The body of a tilting vise carries the fixed jaw and the slide for the moving one, and tilts 0–90° in a cradle. Datum: tilt axis y, body level, x rearward, z up.

- Cradle: seats r40.05 from y=±33 to ±49, opened out inside them to clear the dovetail's roots; groove with 14° flanks, half-width 27.5 at r40, floor r55; rest at z=−30, x=46–72.
- Moving jaw: 56 mm channel on z=6, keepers at z=−4 reaching in to y=±22, rear end travelling to x=253.
- Fixed plate 100 × 30 × 9: back x=2, lower edge z=12, M6 at y=±29, z=27.
- Screw: z=21, 15.95 mm journal, 24 mm shoulder bearing at x=262, collar at x=290.3; 9 kN.
- Brace slider under z=−30: 11.9 mm tongue, M10 T-bolt, head 18 × 18 × 7, pivot x=108 upright to 250 level.
- Scale: 2 mm rivets at y=−49, r32, 170/225/280°.

1,500 yearly, oiled by hand.

Clamping tries to bend this part open like a C, so fixed jaw, bed and screw boss are one grey iron casting. The fixed jaw is the upper part of the tilting drum itself, which puts the grip next to the tilt axis.

The bed is a way 55.95 mm wide on a 36 mm web down to z=−30. With work gripped at the plate's top edge, 9 kN × 50 mm gives 450 N·m. Over a section modulus of some 9,200 mm³, with the direct pull added, that is about 56 MPa, which grey iron carries easily.

The way's underside stands 0.05 mm above the keepers. Close to the drum, where no cutter reaches, way and web are cast 2 mm clear of what slides or rests on them.

A T-slot under the web, neck 12 mm and chamber 21 mm wide, takes the brace's slider. Its closed end stops the body upright, and its open rear end lets the slider in. The boss is 28 mm long, with a 3 mm oil hole to the journal.

The model, in CadQuery:

```python
"""Body."""

from math import atan2, cos, degrees, hypot, radians, sin, sqrt, tan
import cadquery as cq

tilt = 28
axis_z = 124  # tilt axis above the machine's table; here, where that axis is z = 0, it only sizes the cuts
play = 0.05  # between machined faces that slide
draft = 1.5
blend_r = 3
pitches = {5: 0.8, 6: 1, 10: 1.5, 12: 1.75, 14: 2}
edge_r = 2
flank = 14
root_r = 3
land_w, land_h = 4.5, 0.15  # the wheel stops short of the root
tilt_way = (40, 52, 27.5, 55, 36.5, root_r, 54)
tilt_range = 90
cradle_y = 49
body_top, seat_x, step_x, cheek_z, cheek_r = 39, 2, 4, -16, 8
way_w, way_top, way_under, way_end = 56, 6, -4, 254
web_w, web_z, body_end = 36, -30, 290
way_from, web_from, relief = 24, 53, 2  # next to the drum, way and web are cast clear of what bears on them
ledge_w, ledge_z, boss_x, boss_r, boss_pad_d, boss_pad_h = 54, 8, 262, 8, 25, 1
oil_hole_d, oil_hole_x = 3, 268  # on the far side, to the screw's journal and flange
band_grooves = ((31, 50.5), (19, 45))  # width and radius of each step
band_groove_arc, band_runout_r = (110, 295), 31.5  # the groove runs out with its cutter
body_slot = (12, 7, 21, 9)  # a DIN 650 T-slot 12 with a shallower neck
plate_w = 100
plate_h = 30
plate_top = 42
plate_screws = 58
plate_z = plate_top - plate_h / 2
screw_z = 21
screw_d = 16
low_pivot, high_pivot = (96, -41), (218, -56)  # on the cradle, on the body
rivet_d = 2
rivet_hole_l = 6
dial_rivets = (170, 225, 280)
dial_rivet_r = 32


def polar(r, angle):
    return r * cos(radians(angle)), r * sin(radians(angle))


def turned(point, angle):
    return polar(hypot(*point), degrees(atan2(point[1], point[0])) + angle)


brace_l = hypot(*(a - b for a, b in zip(turned(high_pivot, tilt), low_pivot)))


def clevis_at(angle):
    """Where the upper pivot stands along the body at that tilt."""
    x, z = turned(low_pivot, -angle)
    return x + sqrt(brace_l**2 - (z - high_pivot[1]) ** 2)


slot_end = clevis_at(tilt_range)  # the brace slider's tongue meets it when the body is upright; adjusting the brace's length trims this stop


def flank_at(way, r):
    """Half width of a dovetail at radius r."""
    return way[2] + (r - way[0]) * tan(radians(flank))


def male_section(way, half_l):
    """Half section of two journals with a dovetail between them; x the radius, y along the axis."""
    journal, tip, root = way[:3]
    land = [(journal, root + land_w), (journal + land_h, root + land_w), (journal + land_h, flank_at(way, journal + land_h))]
    side = [(0, half_l), (journal, half_l), *land, (tip, flank_at(way, tip))]
    points = side + [(r, -y) for r, y in side[::-1]]
    roots = cq.selectors.BoxSelector((journal, -root - 1, -1), (journal + 1, root + 1, 1))
    return cq.Sketch().polygon([*points, points[0]]).vertices(roots).fillet(root_r)


def mouth():
    """The cast opening in the drum, on both sides of the way."""
    x, z = step_x + 1, cheek_z + 0.5
    return (
        cq.Workplane("XZ")
        .moveTo(x + cheek_r, z)
        .lineTo(x + axis_z, z)
        .lineTo(x + axis_z, z + axis_z)
        .lineTo(x, z + axis_z)
        .lineTo(x, z + cheek_r)
        .tangentArcPoint((cheek_r, -cheek_r))
        .close()
        .extrude(plate_w / 2 + 2, taper=-draft)
        .mirror("XZ", union=True)
    )


def tail():
    """The body behind its way: screw boss and ledge, drafted from the middle plane."""
    front, rear = boss_x + boss_pad_h, body_end - boss_pad_h
    boss = (
        cq.Workplane("XZ")
        .moveTo(front, web_z - 1)
        .rect(rear - front, body_top - web_z + 1, centered=False)
        .extrude(web_w / 2, taper=draft)
    )
    boss = boss.edges("|X").edges(">>Z[-2]").fillet(boss_r)
    boss = (
        boss.edges()
        .filter(lambda e: e.Center().z > web_z + 1 and abs(e.Center().y) > 1 and abs(e.Center().x - (front + rear) / 2) > 1)
        .fillet(edge_r)
        .mirror("XZ", union=True)
    )
    pad = cq.Workplane("YZ", origin=(boss_x, 0, screw_z)).circle(boss_pad_d / 2).extrude(body_end - boss_x)
    ledge = (
        cq.Workplane("XZ")
        .moveTo(way_end - 1, way_under)
        .rect(rear - way_end, ledge_z - way_under, centered=False)
        .extrude(ledge_w / 2, taper=draft)
    )
    ledge = (
        ledge.edges()
        .filter(lambda e: abs(e.Center().y) > ledge_w / 2 - 0.01 and e.Center().x > way_end + 1)
        .fillet(blend_r)
        .mirror("XZ", union=True)
    )
    return boss.union(pad).union(ledge)


neck_w, neck_h, room_w, room_h = body_slot
ledge = plate_top - plate_h

body = cq.Workplane("XY").placeSketch(male_section(tilt_way, cradle_y)).revolve(360, (0, 0, 0), (0, 1, 0))
body = body.cut(mouth())

groove_from, groove_to = band_groove_arc
groove_mid = (groove_from + groove_to) / 2
for width, r in band_grooves:
    outer_r = r + 2 * band_runout_r
    groove = (
        cq.Workplane("XZ", origin=(0, width / 2, 0))
        .moveTo(*polar(r, groove_from))
        .threePointArc(polar(r, groove_mid), polar(r, groove_to))
        .tangentArcPoint(polar(outer_r, groove_to), relative=False)
        .threePointArc(polar(outer_r, groove_mid), polar(outer_r, groove_from))
        .tangentArcPoint(polar(r, groove_from), relative=False)
        .close()
        .extrude(width)
    )
    body = body.cut(groove)

for start, end, width, bottom in (
    (0, web_from, web_w, web_z + relief),
    (web_from, boss_x + boss_r, web_w, web_z),
    (0, way_from, way_w - 2 * relief, way_under + relief),
    (way_from, way_end, way_w - play, way_under + play),
):
    body = body.union(
        cq.Workplane("XY", origin=(start, 0, bottom)).box(end - start, width, way_top - bottom, centered=(False, True, False))
    )
body = body.union(tail())

# milled from above and below
above = (
    cq.Workplane("XZ", origin=(0, plate_w, 0))
    .polyline([
        (step_x, way_top), (way_end, way_top), (way_end, axis_z), (-axis_z, axis_z),
        (-axis_z, body_top), (seat_x, body_top), (seat_x, ledge), (step_x, ledge),
    ])
    .close()
    .extrude(2 * plate_w)
)
below = (
    cq.Workplane("XZ", origin=(0, plate_w, 0))
    .moveTo(body_end - way_w, web_z - way_w)
    .rect(way_w, way_w, centered=False)
    .extrude(2 * plate_w)
)
body = body.cut(above).cut(below)

body = (
    body.copyWorkplane(cq.Workplane("YZ", origin=(body_end, 0, screw_z)))
    .pushPoints([(0, 0)])
    .hole(screw_d, body_end - boss_x)
)
body = (
    body.copyWorkplane(cq.Workplane("ZX", origin=(oil_hole_x, web_w / 2, screw_z)))
    .pushPoints([(0, 0)])
    .hole(oil_hole_d, web_w / 2)
)

for width, z, height in ((neck_w, web_z, neck_h), (room_w, web_z + neck_h, room_h)):
    slot = cq.Workplane("XY", origin=(body_end, 0, z)).slot2D(2 * (body_end - slot_end) + width, width).extrude(height)
    body = body.cut(slot)

# blind tapped holes, drilled three pitches deeper
for d, depth in ((6, 12), (6 - pitches[6], 12 + 3 * pitches[6])):
    body = (
        body.copyWorkplane(cq.Workplane("YZ", origin=(seat_x, 0, plate_z)))
        .pushPoints([(side * plate_screws / 2, 0) for side in (-1, 1)])
        .hole(d, depth)
    )

body = (
    body.copyWorkplane(cq.Workplane("XZ", origin=(0, -cradle_y, 0)))
    .pushPoints([polar(dial_rivet_r, a) for a in dial_rivets])
    .hole(rivet_d, rivet_hole_l)
)

result = body
```
